The electronics of a driverless tractor need a dry, shielded housing, and this part forms its floor and long sides. Take the middle of its underside as datum, with lengths along the tractor. It stands on a flat tray 424 mm wide, with 408 mm of free length ahead and 305 mm behind. Separate end walls with the plugs stand 270 mm ahead and behind. A rail lies 80 mm to the right, with M5 screws 162 mm ahead and behind. To the left, at 65 mm, come two units with four M5 screws each, 130 × 80 mm apart, centred 135 mm ahead and 5 mm behind, and a circuit board on four M3 posts, 120 × 90 mm apart, centred 150 mm behind. The tallest unit is 115 mm, with wires above it. A flat lid with a soft seal closes the top. The contents weigh about 4 kg and are shaken all day. Build 20 a year.

One folded sheet gives floor, two sides and two lips without a seam along the floor. DC01 of 1.9 mm is laser cut and bent four times, with a 3 mm inside radius.

The box is 300 mm wide and 160 mm deep to the lips. That leaves about 45 mm over the tallest unit for the wires. The lips are 24 mm wide, enough for a seal on both sides of the lid's screws. The sheet is 588 mm long, 24 mm more than the end walls at each end, so the side lips run on under the corners of the seal.

Ten 5.5 mm holes in the floor let the units' own screws pass into the tray. They clamp unit, box and tray together, so the thin floor does not carry the shaking alone. Four 4.2 mm holes take pressed posts for the board. Each lip has five 6.4 mm holes for clinch nuts, 120 mm apart.

CAD program (CadQuery, mm):

```python
"""Box tub."""

import cadquery as cq

SIDES = (-1, 1)
SKIN = 1.9
SKIN_BEND = 3
CLEAR = {3: 3.4, 4: 4.5, 5: 5.5, 6: 6.6, 8: 9, 10: 11, 12: 13.5, 14: 15.5, 16: 17.5, 24: 26}
BOX_LENGTH = 540
BOX_WIDTH = 300
BOX_HEIGHT = 160
BOX_LIP = 24
LIP_SCREW = 13
SIDE_SCREWS = [(x * (BOX_WIDTH / 2 + LIP_SCREW), 120 * k) for x in SIDES for k in range(-2, 3)]
DIN_RAIL, DIN_RAIL_LENGTH = (-80, 0), 340
COMPUTER, CONTROLLER, UNIT_SCREWS = (65, -135), (65, 5), (130, 80)
BOARD = (65, 150)
BOARD_SCREWS = (120, 90)


def corners(size, centre=(0, 0)):
    return [(centre[0] + a * size[0] / 2, centre[1] + b * size[1] / 2) for a in SIDES for b in SIDES]


CLINCH_HOLE = 6.4
DIN_SCREWS = [(DIN_RAIL[0], DIN_RAIL[1] + way * (DIN_RAIL_LENGTH / 2 - 8)) for way in SIDES]
BOX_SCREWS = DIN_SCREWS + corners(UNIT_SCREWS, COMPUTER) + corners(UNIT_SCREWS, CONTROLLER)
STANDOFFS = corners(BOARD_SCREWS, BOARD)


def make_box_tub():
    half = BOX_WIDTH / 2
    outer_bend = SKIN_BEND + SKIN

    # Half of the bent section, from the middle of the floor out to the lip and back
    tub = (
        cq.Workplane("XZ")
        .moveTo(0, 0)
        .lineTo(-half + outer_bend, 0)
        .tangentArcPoint((-outer_bend, outer_bend))
        .lineTo(-half, BOX_HEIGHT - SKIN_BEND)
        .tangentArcPoint((-SKIN_BEND, SKIN_BEND))
        .lineTo(-half - BOX_LIP, BOX_HEIGHT)
        .lineTo(-half - BOX_LIP, BOX_HEIGHT + SKIN)
        .lineTo(-half - SKIN_BEND, BOX_HEIGHT + SKIN)
        .tangentArcPoint((outer_bend, -outer_bend))
        .lineTo(-half + SKIN, SKIN + SKIN_BEND)
        .tangentArcPoint((SKIN_BEND, -SKIN_BEND))
        .lineTo(0, SKIN)
        .close()
        .extrude(BOX_LENGTH / 2 + BOX_LIP, both=True)
        .mirror("YZ", union=True)
    )

    for diameter, places, height in (
        (CLEAR[5], BOX_SCREWS, 0),
        (4.2, STANDOFFS, 0),
        (CLINCH_HOLE, SIDE_SCREWS, BOX_HEIGHT),
    ):
        holes = cq.Workplane("XY").workplane(offset=height).pushPoints(places).circle(diameter / 2).extrude(SKIN)
        tub = tub.cut(holes)
    return tub


result = make_box_tub()
```
